This is a corner post for a sheet-steel substation housing, between a double door and a side wall. Sizes run from the outer corner and from the post's foot on the floor plate.

- **Height:** the wall top is at 1926 mm.
- **Door side:** the opening starts 100 mm from the corner, under a header 50 mm deep. A sealing angle covers the first 20 mm beside the opening. Three hinges sit 58 mm from the corner, at heights of 191, 891 and 1591 mm. The leaf weighs about 37 kg with its lock, strip and stiffener, centred about 570 mm from the hinge axis.
- **Wall side:** the next panel starts 195 mm from the corner, its edge turned in by 50 mm.
- **Roof:** an M8 screw enters from outside, 165 mm along the side wall and 1866 mm up. It meets a bar 40 mm wide that lies against the wall's inside.
- **Snow:** up to 3.3 kN downward.

It stands outdoors, -45 to +40 °C. Turned half round, the post also serves the opposite corner, so we need 240 a year.

One folded sheet can be corner, door jamb and wall edge at once. The post is 2 mm S235, laser-cut and bent three times: a 100 mm front face, a 195 mm side face and a 50 mm return on each. The front return is the jamb and matches the header's depth. The rear return lies flat on the next panel's edge, where the two are welded.

Snow is a small load: 3300 N on about 770 mm² of section is 4 MPa. The open door pulls on the top hinge with 37 x 9.81 x 570 / 1400 = 148 N. That hinge sits 42 mm from the jamb's fold, which stiffens the face.

A 9 mm hole takes the M8 roof screw with 1 mm of play. The bar behind it ends 20 mm from the screw, and the rear return's inner face is 28 mm away, so 8 mm stays free.

The post is powder coated after the housing is welded.

CAD program (build123d, mm):

```python
"""Right post."""

from build123d import *

MODULE_W = 2200
HALF_W = MODULE_W / 2
SKIN, WALL_D = 2, 50
BASE_H = 100
FLOOR_T = 4
FLOOR_Z = BASE_H + FLOOR_T
WALL_TOP = 2030
WALL_H = WALL_TOP - FLOOR_Z
POST_SIDE = 195
ROOF_SCREW_Z = 1970
POST_SCREW_Y = 165
END_LEAF_W = 1030
LEAF_LAP = 30
END_OPENING = END_LEAF_W - LEAF_LAP
CLEAR = {4: 4.5, 5: 5.5, 6: 6.6, 8: 9, 10: 11, 12: 13.5}
X, Y, Z = Vector(1, 0, 0), Vector(0, 1, 0), Vector(0, 0, 1)
CUT = Mode.SUBTRACT


def sweep_straight(sketch, axis, start, end, mode=Mode.ADD):
    plane, way = {"X": (Plane.YZ, X), "Y": (Plane.XZ, Y), "Z": (Plane.XY, Z)}[axis]
    extrude(Pos(way * start) * plane.location * sketch, amount=end - start, dir=way, mode=mode)


def outline(points):
    """A polygon; a third number in a point rounds that corner."""
    with BuildSketch(mode=Mode.PRIVATE) as sketch:
        with BuildLine():
            Polyline([p[:2] for p in points], close=True)
        make_face()
        for u, v, radius in (p for p in points if len(p) == 3):
            fillet(sketch.vertices().sort_by_distance((u, v, 0))[0], radius)
    return sketch.sketch


def prism(axis, points, start, end, mode=Mode.ADD):
    sweep_straight(outline(points), axis, start, end, mode)


def rounds(axis, d, centres, start, end, mode=Mode.ADD):
    with BuildSketch(mode=Mode.PRIVATE) as sketch:
        with Locations(*centres):
            Circle(d / 2)
    sweep_straight(sketch.sketch, axis, start, end, mode)


def holes(axis, d, centres, start, end):
    rounds(axis, d, centres, start, end, CUT)


def fold(axis, line, t, start, end, radius=None):
    """Sheet folded along a line; the metal lies to its left. A third number is that bend's inside radius."""
    radius = radius or t
    ways = [(Vector(*b[:2]) - Vector(*a[:2])).normalized() for a, b in zip(line, line[1:])]
    near, far = [], []
    for point, a, b in zip(line, ways[:1] + ways, ways + ways[-1:]):
        shift = Z.cross(a + b) * (t / (1 + a.dot(b)))
        turn, r = a.cross(b).Z, point[2] if len(point) == 3 else radius
        radii = ([], []) if abs(turn) < 1e-9 else ([r + t], [r]) if turn > 0 else ([r], [r + t])
        near.append((*point[:2], *radii[0]))
        far.append((point[0] + shift.X, point[1] + shift.Y, *radii[1]))
    prism(axis, near + far[::-1], start, end)


mirrored = False

front = HALF_W - END_OPENING
with BuildPart() as part:
    fold("Z", [(-front, WALL_D), (-front, 0), (0, 0), (0, POST_SIDE), (-WALL_D, POST_SIDE)], SKIN, 0, WALL_H)
    holes("X", CLEAR[8], [(POST_SCREW_Y, ROOF_SCREW_Z - FLOOR_Z)], -SKIN, 0)
    if mirrored:
        mirror(part.part, about=Plane.YZ, mode=Mode.REPLACE)

result = part.part
```
